This piece joins both track units, the slewing bearing and the dozer blade of a 2.3 kg model excavator. Datum: floor under the slewing axis; x forward, y left, z up, in mm.

- Bearing 50 × 65 × 7, underside at z 41. The ring gear above clamps it with four M3 screws on an 88 circle, at 45° to x. Frame top: z 43.
- Track units: inner faces y ±54. M3 screws come from below at x −30, 0, 30, y ±43; their tabs end at z 17.5.
- Blade: eyes 6.5 wide at y ±30.5, on 3 mm pins at x 48, z 22.
- Blade ram: 8 mm ball eye on a 3 mm pin at x 48.7, y 0, z 42; 100 N.
- A slip ring hangs to z 26.5. Its arm, 4 wide, z 27–31, reaches y 16 and must not turn.
- Three motor plugs, 5.6 × 3.6 × 22 mated.

Bearing moment 1.6 N m; sand and sun; ten a year.

Ten frames a year with this many interfaces suit a PETG print on its belly. Only the bearing seat is milled, to 65.01 mm, and the pin holes are reamed in line.

The body is a block, 84 × 92 mm, from z 17.5 to 43. A 61 mm round well takes the slip ring. It leaves a 2 mm ledge under the bearing's outer ring and a 2 mm floor against sand. The seat is only 2 mm deep; the ring gear holds the rest of the bearing.

Wings reach y ±54 to meet the track units. Heat-set inserts in holes 6.5 mm deep take the ten M3 screws, since threads in plastic wear when the tracks come off.

The blade's forks are 7.1 mm wide, giving each eye 0.3 mm play a side, between 4.5 mm lugs. The ram's clevis has an 8.6 mm slot and 3.2 mm cheeks. Two blocks on the floor hold the slip ring's arm with 0.5 mm play, so they stop it turning without loading its bearings. Slots through the walls, 6.2 × 4.2 mm, take the plugs loosely; a dab of hot melt on each socket must hold it, or a tug on the leads draws it out.

CAD program (CadQuery, mm):

```python
"""Centre frame."""

from math import cos, radians, sin
import cadquery as cq

PIN_SEAT = 2.97                           # reamed, grips a pin
SIDE_PLAY = 0.3
BUSH_L = 6.5
INSERT_D = 4
INSERT_HOLE = 6.5
SEAM = 0.3
PLUG_W, PLUG_T, PLUG_L = 5.6, 3.6, 11     # each half of a JST RCY connector
TRACK_Y = 64
FRAME_HALF = 10
FRAME_TOP = 32
TAB_XS = (-30, 0, 30)
TAB_SCREW_Y = 43
CHASSIS_END, CHASSIS_HALF, CHASSIS_BOTTOM, CHASSIS_TOP, CHASSIS_FLOOR = 42, 46, 17.5, 43, 2
SLEW_BEARING, SLEW_BEARING_Z, SLEW_SEAT = (50, 65, 7), 41, 65.01      # 6810
RING_PCD = 88
DOG_Z, DOG_T, DOG_W, DOG_REACH = 27, 4, 4, 16                 # holds the rotor still
CAP_HOLE_ANGLE = 32
CLEVIS_SLOT = 8.6
CLEVIS_W = 15
BLADE_PIVOT = (48, 22)
BLADE_ARM_Y = 30.5
BLADE_LUG = 4.5
BLADE_CYLINDER_BASE = (48.7, 42)          # as high as lets the tail pass over the raised blade's cylinder


def block(x0, x1, y0, y1, z0, z1):
    return cq.Workplane("XY").box(abs(x1 - x0), abs(y1 - y0), abs(z1 - z0)).translate(
        ((x0 + x1) / 2, (y0 + y1) / 2, (z0 + z1) / 2))


def posts(points, d, z0, z1):
    """Upright bosses or holes."""
    return cq.Workplane("XY", origin=(0, 0, z0)).pushPoints(points).circle(d / 2).extrude(z1 - z0)


LEAD_PLUG_FRAMES = [cq.Plane((30.5, 0, 28.3), (0, 1, 0), (cos(radians(CAP_HOLE_ANGLE)), 0, sin(radians(CAP_HOLE_ANGLE)))),
                    *[cq.Plane((-36, y, 24), (0, -1, 0), (-1, 0, 0)) for y in (13, -13)]]

seat = SLEW_BEARING[1]
floor, wing = CHASSIS_BOTTOM + CHASSIS_FLOOR, TRACK_Y - FRAME_HALF
(px, pz), (qx, qz) = BLADE_PIVOT, BLADE_CYLINDER_BASE
fork = BUSH_L / 2 + SIDE_PLAY

frame = (
    block(-CHASSIS_END, CHASSIS_END, -CHASSIS_HALF, CHASSIS_HALF, CHASSIS_BOTTOM, CHASSIS_TOP)
    .edges("|Z and <X").fillet(10)
    .edges("|Z and >X").fillet(6)
)
frame = frame.union(
    cq.Workplane("YZ")
    .polyline([(-wing, CHASSIS_BOTTOM), (wing, CHASSIS_BOTTOM), (wing, FRAME_TOP - 2), (CHASSIS_HALF, FRAME_TOP + 3),
               (-CHASSIS_HALF, FRAME_TOP + 3), (-wing, FRAME_TOP - 2)])
    .close()
    .extrude(36, both=True)
)

for y in (BLADE_ARM_Y, -BLADE_ARM_Y):
    lug = (
        cq.Workplane("XZ", origin=(0, y, 0))
        .polyline([(CHASSIS_END - 2, pz - 4.5), (px + 5, pz - 4.5), (px + 5, pz + 4), (CHASSIS_END - 2, pz + 12)])
        .close()
        .extrude(fork + BLADE_LUG, both=True)
        .edges("|Y and >X").fillet(4)
    )
    frame = frame.union(lug).cut(block(CHASSIS_END, px + 6, y - fork, y + fork, 0, CHASSIS_TOP))

clevis = (
    cq.Workplane("XZ")
    .polyline([(CHASSIS_END, qz - 15), (qx + 4.5, qz - 2.5), (qx + 4.5, qz + 4.5), (CHASSIS_END, qz + 4.5)])
    .close()
    .extrude(CLEVIS_W / 2, both=True)
    .edges("|Y and >X").fillet(4)
)
frame = frame.union(clevis).cut(block(CHASSIS_END, qx + 6, -CLEVIS_SLOT / 2, CLEVIS_SLOT / 2, 0, qz + 5))

frame = (
    frame
    .cut(posts([(0, 0)], seat - 4, floor, CHASSIS_TOP))
    .cut(posts([(0, 0)], SLEW_SEAT, SLEW_BEARING_Z, CHASSIS_TOP))   # seat of bearing 6810
    .edges(cq.selectors.RadiusNthSelector(-1)).edges(">Z").chamfer(0.4)
)

for side in (1, -1):                                           # loose fork for the slip ring's dog
    frame = frame.union(block(side * (DOG_W / 2 + 0.5), side * (DOG_W / 2 + 4), DOG_REACH - 5, DOG_REACH + 1,
                              floor, DOG_Z + DOG_T - 0.5))

ring_screws = (
    cq.Workplane("XY", origin=(0, 0, CHASSIS_TOP - INSERT_HOLE))
    .polarArray(RING_PCD / 2, 45, 360, 4)
    .circle(INSERT_D / 2)
    .extrude(INSERT_HOLE)
)
tab_screws = posts([(x, y) for x in TAB_XS for y in (TAB_SCREW_Y, -TAB_SCREW_Y)], INSERT_D,
                   CHASSIS_BOTTOM, CHASSIS_BOTTOM + INSERT_HOLE)
frame = frame.cut(ring_screws).cut(tab_screws)

frame = frame.cut(cq.Workplane("XZ").center(px, pz).circle(PIN_SEAT / 2).extrude(wing, both=True))
frame = frame.cut(cq.Workplane("XZ").center(qx, qz).circle(PIN_SEAT / 2).extrude(CLEVIS_W, both=True))

for place in LEAD_PLUG_FRAMES:
    frame = frame.cut(
        cq.Workplane(place)
        .workplane(offset=-PLUG_L - 1)
        .center(0, SEAM)
        .rect(PLUG_W + 2 * SEAM, PLUG_T + 2 * SEAM)
        .extrude(3 * PLUG_L)
    )

result = frame
```
